In fifteen joints of a small robot, a fork straddles a servo. One arm is driven; the other needs a ring that carries it on a ball bearing. That makes 2,250 rings a year.

Datum is the servo's back face, on the joint's axis. The arm's inner face is 3.25 mm away, but bending errors can bring it 0.47 mm closer. In four of the joints, the roll joints of hips and ankles, the ring faces a bracket instead: that lies 4 mm from the arm, and the gap closes by less than 1 mm. The ring turns with the arm and must never touch the servo. The arm has an 8.2 mm centre hole and clearance holes for M2 screws on a 16 mm circle; four screws on the diagonals reach 2 mm past its inner face.

The bearing is 6 × 10 × 2.5 mm, with a flange 11.2 mm across and 0.5 mm thick. Its flanged face is to lie level with the arm's inner face. A cap pushed in from outside holds the bearing's bore and centres it in the arm.

The ring goes in sideways through the gap, where fingers don't reach, and its threads must then meet the arm's holes. A hard landing loads it with 105 N radially.

Rim, face and bearing seat must run true to each other, so the ring is turned in one chucking, from 6061-T6 bar.

It is 22 mm across and 2.6 mm thick. That leaves 0.65 mm to the servo, more than the 0.47 by which the gap can close, and still gives the screws their full 2 mm of thread. In the four roll joints it leaves 1.4 mm to the bracket, more than the 1 mm allowed for there.

The bearing is pressed into the 10 mm bore. A recess 11.6 mm wide and 0.5 deep takes its flange, which ends level with the ring's face. The arm then covers the flange, so the bearing can't work its way out. The landing load presses on the seat with only about 6 MPa (105 N / (10 × 1.7 mm)). A 0.3 mm chamfer leads the bearing in.

Four M2 holes on the 16 mm circle take the arm's screws. Between two of them a 1 mm hole runs 4 mm into the rim. A pin in it carries the ring into the gap and turns its threads to the arm's holes.

The part in CadQuery (millimetres):

```python
"""Idler. The ring that a fork's far arm is screwed to. z = 0 is the back of a servo in that fork, clear of the ring even in the narrowest fork.
The bearing's flange lies in its recess, under the arm. It is carried in, and clocked to the fork's holes, on a pin in its rim."""

import math
import cadquery as cq

M2 = 2
CASE_HALF_H = 17.75
HORN = 21
HORN_D = 22
HORN_PCD = 16
BEARING_D = 10
BEARING_FLANGE_D = 11.2
BEARING_FLANGE_T = 0.5
IDLER_GAP = HORN - CASE_HALF_H
IDLER_T, IDLER_RECESS_D, LEAD_IN = 2.6, BEARING_FLANGE_D + 0.4, 0.3
IDLER_PIN_D, IDLER_PIN_DEPTH = 1, 4


def horn_circle(count=8, first=45):
    """The horn's M2 holes; with four, those on the diagonals or on the axes."""
    turns = [math.radians(first + 360 * k / count) for k in range(count)]
    return [(HORN_PCD / 2 * math.cos(t), HORN_PCD / 2 * math.sin(t)) for t in turns]


pin = (
    cq.Workplane("YZ", origin=(HORN_D / 2, 0, IDLER_GAP - IDLER_T / 2))
    .circle(IDLER_PIN_D / 2)
    .extrude(-IDLER_PIN_DEPTH)
)

result = (
    cq.Workplane("XY", origin=(0, 0, IDLER_GAP))
    .circle(HORN_D / 2)
    .extrude(-IDLER_T)
    .faces(">Z")
    .workplane()
    .cboreHole(BEARING_D, IDLER_RECESS_D, BEARING_FLANGE_T)
    .edges(cq.selectors.RadiusNthSelector(0))
    .edges(">Z")
    .chamfer(LEAD_IN)
    .faces(">Z")
    .edges(cq.selectors.RadiusNthSelector(-1))
    .chamfer(LEAD_IN)
    .faces(">Z")
    .workplane()
    .pushPoints(horn_circle(4))
    .hole(M2)
    .cut(pin)
)
```
